We need the top of the water mast on a waterjet cutting machine. It carries two high-pressure swivels, from which long steel tubes arch over to the cutting heads.

The mast is an upright mild-steel square tube, 76.2 mm outside with a 4.76 mm wall. Measured from its axis, the swivels stand upright 140 mm to the left and right, both 51 mm behind. Each has a 32 mm round body and an M22 x 1.5 stud, 30 mm long, pointing down. The supply tube joins the stud's lower end, so that end must stay free and reachable.

Each arch can push its swivel with 50 N in any direction and bend it with 20 N m. The mast stands behind the tank, in spray. 25 a year.

One flat plate does the job: mild steel S235, laser-cut, with the two M22 x 1.5 holes drilled and tapped in a jig. It is welded to the mast's end and painted against the spray.

The thickness is 12.7 mm. That gives each stud about eight turns of thread and leaves 17 mm of its 30 mm showing below for the supply tube.

The plate measures 340 x 130 mm and sits 18 mm behind the mast's axis. So it covers the whole tube end, with 9 mm to spare in front, and still reaches 32 mm past the swivels' axes at the rear. At the sides 30 mm remains beyond each axis, 14 mm more than the swivel's body needs.

Bending is worst beside the mast: 50 N × 0.102 m + 20 N m = 25 N m. On a section of 130 × 12.7 mm that is 7 MPa, so the thread sets the thickness, not strength. The corners are rounded to 15 mm.

CAD program (FreeCAD, mm):

```python
"""Mast head, drawn where it stands in the machine: x runs to the right from the machine's middle, y back from its front, z up from the floor.

The mast's axis is at x = 70, y = 2350, and the plate's top at z = 1400.
"""

import FreeCAD as App
import Part
from FreeCAD import Vector

DOWN = Vector(0, 0, -1)
T13 = 12.7


def row(first, pitch, count):
    return [first + pitch * k for k in range(count)]


def centred(pitch, count, middle=0):
    return row(middle - pitch * (count - 1) / 2, pitch, count)


SQUARE = 76.2
MAST_X = 70
MAST_Y = 2350
MAST_TOP = 1400
MAST_HEAD = (340, 130)
TEE = (50, 25)
SWIVEL_STUD = (22, 1.5, 30)
MAST_BACK = MAST_Y + SQUARE / 2
MAST_SWIVELS = [Vector(x, MAST_BACK + TEE[1] / 2, MAST_TOP) for x in centred(280, 2, MAST_X)]


def rod(d, length, way, spot):
    return Part.makeCylinder(d / 2, length, spot, way)


corner = Vector(MAST_X - MAST_HEAD[0] / 2, MAST_Y + 18 - MAST_HEAD[1] / 2, MAST_TOP - T13)
head = Part.makeBox(*MAST_HEAD, T13, corner)
head = head.makeFillet(15, [e for e in head.Edges if e.BoundBox.ZLength > T13 / 2])
head = head.cut([rod(SWIVEL_STUD[0], T13, DOWN, spot) for spot in MAST_SWIVELS])  # M22 x 1.5

result = head
Part.show(result)
```
